This is the bottom of a wooden money box on legs. It slides up over the legs, after the walls and an upright motor are in place.

Datum: the middle of the box; x to the left, y to the rear.

- Side walls: 2.5 thick, centred on x = ±27.75, reaching from y = -31.5 or less to 34. Their legs pass down from y = -2.3 to 21.7. Pilots for 2.3 mm screws lie in their lower edges at y = -10.3.
- Front wall: two tabs, 8.5 × 2.5, at (±16, -30.25).
- Rear wall: one tab, 11.5 × 2.5, at (-10.75, 30.25).
- Motor: 17.4 wide in x and 22.3 in y at floor level, centred on (2.5, 17.75), with its front and rear rounded to 11.15 radius.
- It carries 30 coins of 6 g. They are at least 17.9 across and 1.3 thick and must not slip past the motor.
- 30,000 a year, used indoors.

Thirty coins weigh only 1.8 N, so the openings decide this part, not its strength. It is a 64 × 68 mm rectangle of 2.5 mm plywood, cut by laser.

The leg slots are 24.2 × 2.7 mm, so the panel passes over the full width of the legs. Outside each slot 2.9 mm of wood remains, which is why the floor is wider than the box. Two 2.5 mm holes take the screws into the side walls.

The motor's window is 18.4 × 23.2 mm. It leaves 0.5 mm at each side of the motor and 0.6 mm in front, too little for a 1.3 mm coin. The wider gaps at the motor's round corners are too short for one. At one rear corner the window runs into the slot for the rear wall's tab. That slot still guides the tab along most of its 11.5 mm.

The model, in CadQuery:

```python
"""Floor."""

import cadquery as cq

PLY = 2.5  # basswood craft plywood
SLOT_W = PLY + 0.2
TAB = 8.5
BACK_TAB = 11.5
CLEAR = 2.5
IN_X, IN_Y = 26.5, 29
OUT_Y = IN_Y + PLY
WALL_X, WALL_Y = IN_X + PLY / 2, IN_Y + PLY / 2
EDGE_Y = OUT_Y + PLY
DECK_W, DECK_R = 64, 1.5  # the floor's width and corner radius
CHEST_TAB_X = 16
BACK_TAB_X = -10.75
FLOOR_SCREW_Y = -10.3
LEG_Y = 9.7
LEG_W = 24
GEARBOX_W = 22.5
MOTOR_NECK_T = 17.4
MOTOR_X = 2.5
FLOOR_WINDOW = (MOTOR_NECK_T + 1, GEARBOX_W + 0.7)  # no coin gets past the motor

result = (
    cq.Workplane("XY")
    .box(DECK_W, 2 * EDGE_Y, PLY, centered=(True, True, False))
    .edges("|Z")
    .fillet(DECK_R)
    .faces(">Z")
    .workplane(origin=(0, 0, PLY))
    .pushPoints([(WALL_X, LEG_Y), (-WALL_X, LEG_Y)])
    .rect(SLOT_W, LEG_W + 0.2)
    .cutThruAll()
    .pushPoints([(WALL_X, FLOOR_SCREW_Y), (-WALL_X, FLOOR_SCREW_Y)])
    .hole(CLEAR)
    .pushPoints([(CHEST_TAB_X, -WALL_Y), (-CHEST_TAB_X, -WALL_Y)])
    .rect(TAB, SLOT_W)
    .cutThruAll()
    .pushPoints([(BACK_TAB_X, WALL_Y)])
    .rect(BACK_TAB, SLOT_W)
    .cutThruAll()
    .pushPoints([(MOTOR_X, IN_Y + 0.2 - FLOOR_WINDOW[1] / 2)])  # the motor's can hangs through this window
    .rect(*FLOOR_WINDOW)
    .cutThruAll()
)
```
